Under the cover of a mains motor, this cap holds a carbon brush's spring in and presses its terminal disc, 13.5 mm across and 0.5 mm thick, onto the end of a live brass guide. Counted from the disc's outer face, the guide's M15 x 1 thread runs from 0.5 to 5.5 mm inward, and the cover's curved inner wall stands 4 mm outward at the centre and 3 mm at 9.5 mm from it. It must insulate, stand the heat of the brush and come off with a screwdriver when brushes are changed; 6,000 a year.

Live brass lies right underneath, and it gets hot. Bakelite insulates and doesn't soften, so the cap is pressed from a weighed charge, round a core that unscrews from the thread.

The skirt reaches 5 mm inward, 0.5 mm short of the thread's end, so the cap tightens on the disc and not on the guide's shoulder. It is 19 mm across, which leaves 2 mm of wall outside the thread.

The top is 2.8 mm thick. It stays 1.2 mm clear of the cover at the centre and 0.4 mm at its rounded edge. A slot 12 mm long and 1.4 mm wide takes the screwdriver. It is 1.2 mm deep, so 1.6 mm of insulation remains between blade and disc. The outside narrows slightly toward the top, to leave the mould, and the top edge is rounded.

CAD program (CadQuery, mm):

```python
"""Brush cap."""

import cadquery as cq

GUIDE_D = 15
GUIDE_THREAD_L = 5

r, rim = GUIDE_D / 2, -GUIDE_THREAD_L

cap = (
    cq.Workplane("XZ")
    .polyline([(0, 0), (r, 0), (r, rim), (r + 2, rim), (r + 1.85, 2.8), (0, 2.8)])
    .close()
    .revolve(360, (0, 0, 0), (0, 1, 0))
    .edges(">Z")
    .fillet(0.8)
)

slot = cq.Workplane("XY", origin=(0, 0, 1.6)).rect(12, 1.4).extrude(1.4)

result = cap.cut(slot)
```
